The base closes the back of a small gas gauge and carries its works. Heights are along the axis from one datum plane, forward positive.

- Gas tube, 316L, 8.56 mm across: enters from behind and ends at -0.2. Its 8.9 mm shoulder rests at -2. It is welded in from the front.
- Bellows, 12 mm across: stands on the tube from -0.2 forward, with 0.3 mm of free room round it.
- Nut behind: may slide forward to -2.
- Two 4 mm pillars: stand at +2, opposite each other, 10 mm from the axis. M1.6 screws through them end at +0.2 and together pull forward with up to 20 N.
- Case, 26 mm outside and 24.4 mm inside: sits at +1.2 and is laser welded on.

The case must breathe, and any leak must leave backward. Largest diameter 30 mm; -10 to 60 °C; 3,000 a year.

The tube is 316L and is welded in, so I use the same steel, turned from bar. The bellows starts behind the datum, so a flat 2 mm plate would be pierced by the room it needs. I add a pad behind, 16.5 mm across and 2 mm thick, and sink a 13 mm well to -0.5. That leaves 0.5 mm round the bellows and a 1.5 mm thick ring round the tube for the weld.

The rim is 26.6 mm across and 1.2 mm thick, and its front edge is rounded down to the case's 26 mm. A 24.36 mm spigot, 0.8 mm high, centres the case for welding. The pillars stand on its face.

The M1.6 threads go right through 2 mm, so each screw holds over 1.8 mm, about five turns, which is ample for 10 N. A 1.5 mm vent goes through the plate on the same 10 mm radius, a quarter turn from the screws, and opens backward.

The model, in FreeCAD:

```python
"""Base."""

import math

import FreeCAD as App
import Part
from FreeCAD import Vector

P_LOW = -0.1
P_HIGH = 0.2
SWEEP = 270
LEAD, OVERRUN = 2.2, 0.2  # helix's lead; stroke from each end of the scale to its stop
TURN_LOW = SWEEP * P_LOW / (P_HIGH - P_LOW)
TURN_HIGH = TURN_LOW + SWEEP
RISE = LEAD / 360  # mm of stroke a degree
STROKE_OUT = TURN_HIGH * RISE + OVERRUN
SLIP = 0.04
EDGE = 0.2
CASE_D = 26
DEPTH = 19
CASE_BORE = 24.4
LIP_T = 0.5
RIM_D, RIM_T, RIM_ROUND = 26.6, 1.2, 0.5
SEAL_GAP = 1.2
WINDOW_T = 1
SPACER_H = 1.4
DIAL_T = 0.8
TUBE_D = 8.6
BASE_T, WELL_D, PAD_D, PAD_H, VENT_D = 2, 13, 16.5, 2, 1.5
BELLOWS_L = 8.6
WELD_LIP_H = 0.3
BOSS_H = 0.6
LEAF_T = 0.6
ROOF_T = 1.3
ROOM_H = 1
SCREW_R = 10
SCREWS = 2
SCREW_D = 1.6
SEAT_L = 6
FLANGE_T = 0.45
FLANGE_STEP = 0.15
Z_WINDOW = DEPTH - LIP_T - SEAL_GAP - WINDOW_T
Z_FACE = Z_WINDOW - SPACER_H
Z_DIAL = Z_FACE - DIAL_T
Z_FRAME = Z_DIAL - ROOF_T - ROOM_H
Z_SEAT = Z_FRAME - STROKE_OUT - SEAT_L
Z_BOSS = Z_SEAT + SEAT_L - FLANGE_T - FLANGE_STEP - LEAF_T
Z_BELLOWS = Z_BOSS - BOSS_H - WELD_LIP_H - BELLOWS_L
Z_FLOOR = Z_BELLOWS - WELD_LIP_H
SCREW_ANGLES = [2 * math.pi * i / SCREWS for i in range(SCREWS)]
SCREW_PLACES = [(SCREW_R * math.cos(a), SCREW_R * math.sin(a)) for a in SCREW_ANGLES]


def rod(d, z0, z1, x=0, y=0):
    return Part.makeCylinder(d / 2, z1 - z0, Vector(x, y, z0))


def rims(part, *places):
    """The round edges at these (diameter, height)."""
    circles = [e for e in part.Edges if isinstance(e.Curve, Part.Circle)]
    return [e for e in circles for d, z in places if abs(2 * e.Curve.Radius - d) + abs(e.Curve.Center.z - z) < 1e-4]


base = rod(RIM_D, 0, RIM_T)
base = base.makeFillet(RIM_ROUND, rims(base, (RIM_D, 0)))
base = base.makeFillet((RIM_D - CASE_D) / 2, rims(base, (RIM_D, RIM_T)))
base = base.fuse(rod(CASE_BORE - SLIP, RIM_T, BASE_T))  # centres the case
base = base.fuse(rod(PAD_D, -PAD_H, 0)).removeSplitter()
base = base.cut(rod(WELL_D, Z_FLOOR, BASE_T))  # room for the bellows' length
base = base.makeChamfer(EDGE, rims(base, (PAD_D, -PAD_H)))
base = base.cut(rod(TUBE_D, -PAD_H, BASE_T))
for x, y in SCREW_PLACES:
    base = base.cut(rod(SCREW_D, 0, BASE_T, x, y))
base = base.cut(rod(VENT_D, 0, BASE_T, 0, -SCREW_R))

result = base
Part.show(result)
```
